Inside every small rubber roller of an omni wheel is a plain bearing, which is this part. It turns on a fixed pin whenever the wheel slides sideways.

- Pin: steel, 3 mm, greased.
- The pin spans a gap of 20 mm between two plastic spokes; the bush must turn freely between them and take the end thrust.
- The rubber is 18.6 mm long, centred on the bush and bonded to its outside in a hot mould. It must not touch the spokes.
- Rubber outside diameter 19 mm; leave most of that for the rubber.
- Load 20 N, at times 40.
- Needed: 72,000 a year, so work on each one must be minimal.

At 72,000 a year I want a single cut per piece, so I look for a tube that already has both diameters. Stock brass tube of 3/16 x 1/8 inch is 4.76 mm outside and 3.18 inside. That gives 0.18 mm of running clearance on the pin with no boring, and leaves about 7 mm of rubber all round.

Brass runs well on greased steel, stands the moulding heat and takes the rubber's bond. Pressure is low: 40 N over 3 x 19.6 mm is 0.7 MPa.

Only the length is mine to set. At 19.6 mm the bush has 0.4 mm of end play in the gap and stands 0.5 mm out of the rubber at each end, so brass meets the spokes and rubber doesn't. The pieces are parted off from a bar feeder and tumbled to remove burrs.

The model, in CadQuery:

```python
"""Roller bush."""

import cadquery as cq

BUSH_D, BUSH_BORE, BUSH_L = 4.76, 3.18, 19.6  # stock tube 3/16 x 1/8 inch, whose ends take the thrust

result = (
    cq.Workplane("XY")
    .circle(BUSH_D / 2)
    .circle(BUSH_BORE / 2)
    .extrude(BUSH_L / 2, both=True)
)
```
